One arbor of a watch's gear train has its front bearing on the dial side of the main plate. This part holds that bearing. Positions are x, y from the movement's centre, in mm, with heights from the plate's front face.

- Bearing: a ruby ring 1.2 mm across and 0.4 mm thick, at (-3.80, 4.80), its back face level with the plate.
- Side load on it: up to 0.2 N.
- On the plate: a steady pin of 0.8 mm, 0.4 mm high, at (-6.7, 10.8), and an M1 thread at (-7.8, 6.2) for a screw with a 1.5 mm head.
- Wheels turn from 0.45 mm up, within 4.6 mm of (0, 9.4) and 1.6 mm of (-0.73, 3.57). The dial's back is at 1.25 mm.
- It is seen through the open dial.
- 50,000 a year.

The ruby is 0.4 mm thick, so a 0.4 mm brass sheet holds it flush on both sides. The cock is stamped, coined and nickel plated.

A 2.1 mm arm leaves 0.44 mm of metal round the 1.22 mm hole, where the ruby is cemented. The arm joins a 3.3 mm disc under the screw through a neck about 1.35 mm wide. There 0.2 N at 2.7 mm gives under 5 MPa, so stiffness is no worry.

A curved strip 0.55 mm wide carries the eye for the steady pin, and a second one ends free. A coined ring 0.15 mm high frames the screw's head.

One pin and one screw leave a weakness: the screw's hole has 0.05 mm of play to a side, which lets the ruby swing by about 0.07 mm. A jig must hold the ruby in place while the screw is tightened.

The part in FreeCAD (millimetres):

```python
"""Third cock."""

import math
import FreeCAD as App
import Part
from FreeCAD import Vector

O = (0, 0)


def polar(r, angle, about=O):
    return (about[0] + r * math.cos(math.radians(angle)), about[1] + r * math.sin(math.radians(angle)))


def heading(a, b):
    return math.degrees(math.atan2(b[1] - a[1], b[0] - a[0]))


def meet(a, ra, b, rb, side):
    """The point ra from a and rb from b, to the left (1) or right (-1) of the way from a to b."""
    d = math.dist(a, b)
    return polar(ra, heading(a, b) + side * math.degrees(math.acos((ra**2 + d**2 - rb**2) / (2 * ra * d))), a)


def apart(a, b):
    """Centre distance of two gears."""
    return a[0] * ((a[1] + b[1]) / 2 + a[2] + b[2])


FINE_PLAY = 0.02
RELIEF_T = 0.15
FOURTH = (-7.6, 0)
CENTRE_WHEEL, THIRD_PINION = (0.17, 64, -0.4), (0.17, 8, 0.4)
THIRD_WHEEL, FOURTH_PINION = (0.18, 60, -0.4), (0.18, 8, 0.4)  # 8 x 7.5 = 60
THIRD = meet(O, apart(CENTRE_WHEEL, THIRD_PINION), FOURTH, apart(THIRD_WHEEL, FOURTH_PINION), -1)
SMALL_JEWEL_D = 1.2
COCK_T = 0.4
THIRD_COCK_SCREW, THIRD_COCK_PIN = (-7.8, 6.2), (-6.7, 10.8)
STEADY_D = 0.8
SCREW_HOLE = 1.1


def plate(curves):
    wire = Part.Wire([c.toShape() for c in curves])
    return Part.Face(wire).extrude(Vector(0, 0, COCK_T))


def link(a, b, width):
    """A round-ended bar from a to b."""
    a, b = Vector(*a, 0), Vector(*b, 0)
    along = (b - a) * (width / 2 / (b - a).Length)
    left = Vector(-along.y, along.x, 0)
    return plate([
        Part.LineSegment(a - left, b - left),
        Part.Arc(b - left, b + along, b + left),
        Part.LineSegment(b + left, a + left),
        Part.Arc(a + left, a - along, a - left),
    ])


def band(points, width):
    """A strip along the arc through three points."""
    a, m, b = [Vector(*p, 0) for p in points]
    arc = Part.Arc(a, m, b).toShape()
    centre, r = arc.Curve.Center, arc.Curve.Radius

    def at(p, radius):
        return centre + (p - centre) * (radius / r)

    outer, inner = r + width / 2, r - width / 2
    start = a - arc.tangentAt(arc.FirstParameter) * (width / 2)
    end = b + arc.tangentAt(arc.LastParameter) * (width / 2)
    return plate([
        Part.Arc(at(a, outer), at(m, outer), at(b, outer)),
        Part.Arc(at(b, outer), end, at(b, inner)),
        Part.Arc(at(b, inner), at(m, inner), at(a, inner)),
        Part.Arc(at(a, inner), start, at(a, outer)),
    ])


def disc(place, d):
    return Part.makeCylinder(d / 2, COCK_T, Vector(*place, 0))


cock = disc(THIRD_COCK_SCREW, 3.3).multiFuse([
    link((-5.6, 5.5), THIRD, 2.1),
    band([(-7.6, 7.4), (-6.8, 8.7), (-6.7, 10.6)], 0.55),
    band([(-9, 6.1), (-10.3, 5.4), (-11.6, 4.4)], 0.55),
    disc(THIRD_COCK_PIN, 1.7),
]).removeSplitter()
cock = cock.cut(disc(THIRD_COCK_SCREW, SCREW_HOLE))
cock = cock.cut(disc(THIRD_COCK_PIN, STEADY_D + FINE_PLAY))
cock = cock.cut(disc(THIRD, SMALL_JEWEL_D + FINE_PLAY))

relief_base = Vector(*THIRD_COCK_SCREW, COCK_T)
relief = Part.makeCylinder(3.1 / 2, RELIEF_T, relief_base).cut(
    Part.makeCylinder(2.2 / 2, RELIEF_T, relief_base)
)

result = cock.fuse(relief).removeSplitter()
Part.show(result)
```
